Two of these nuts hang a bath mixer on its wall connections and close the water joints. Distances are from the mixer's inlet face toward the wall.

- It turns freely on a 21.5 mm shank and pulls on a flange 24 mm across and 2 mm thick, whose near side is at 3.5 mm.
- A 24 mm washer lies behind the flange, 1.7 mm thick when squeezed.
- It screws on a G3/4 male thread that starts at 7.2 mm.
- A wall cover may come as near as 15.5 mm.
- Each joint carries 10 bar and 21 N m of bending when someone leans on the spout.
- A fitter tightens it with an open spanner. It stays in sight in a wet room.
- 60,000 a year.

The nut has to fit between the inlet face and the wall cover, so it is 14.5 mm long and sits 0.7 mm off the face when tight. A 2.8 mm lip with a 21.7 mm bore runs on the shank and pulls on the flange.

Lip and flange meet on a ring 24 mm outside and 21.7 mm inside, with a section modulus of 450 mm³. Bending presses on its edge with 21,000 / 450 = 47 MPa and the water adds about 5 MPa, which brass CW617N carries.

Behind the lip a relief 26.8 mm wide and 3 mm long takes the flange and lets the threading tool run out. 8.7 mm of G3/4 thread follows.

It starts as hexagon bar, 30 mm across flats, so the spanner faces need no milling. The lathe bores and threads it and rounds the corners to 33.4 mm. Chrome suits the wet room.

CAD program (FreeCAD, mm):

```python
"""Union nut. z = 0 is its lip end, 0.7 mm off the mixer's inlet face when tight; z runs toward the wall."""

import math

import FreeCAD as App
import Part
from FreeCAD import Vector

G34 = (26.44, 1.814)
NUT_AF = 30
NUT_CORNERS = 33.4
NUT_L = 14.5
NUT_LIP, NUT_BORE, NUT_RELIEF = 2.8, 21.7, (26.8, 3)

NUT_OUTLINE = [
    (NUT_AF / 2 - 2.5, 0),
    (NUT_CORNERS / 2, 1.5),
    (NUT_CORNERS / 2, NUT_L - 1.2),
    (NUT_AF / 2 - 0.4, NUT_L),
]

corner_radius = NUT_AF / 2 / math.cos(math.pi / 6)
corners = [
    Vector(corner_radius * math.cos(i * math.pi / 3), corner_radius * math.sin(i * math.pi / 3), 0)
    for i in range(6)
]
hexagon = Part.Face(Part.makePolygon(corners + corners[:1])).extrude(Vector(0, 0, NUT_L))

relief = Part.makeCylinder(NUT_RELIEF[0] / 2, NUT_RELIEF[1], Vector(0, 0, NUT_LIP))
bore = Part.makeCylinder(NUT_BORE / 2, NUT_L)
thread = Part.makeCylinder(G34[0] / 2, NUT_L - NUT_LIP, Vector(0, 0, NUT_LIP))

outline = [Vector(x, 0, z) for x, z in [(0, 0), *NUT_OUTLINE, (0, NUT_L), (0, 0)]]
nut = Part.Face(Part.makePolygon(outline)).revolve(Vector(0, 0, 0), Vector(0, 0, 1), 360)
rim = [e for e in nut.Edges if all(abs(v.Z - NUT_OUTLINE[1][1]) < 1e-6 for v in e.Vertexes)]
nut = nut.makeFillet(3, rim)
nut = nut.common(hexagon).cut(bore).cut(thread).cut(relief).removeSplitter()

result = nut
Part.show(result)
```
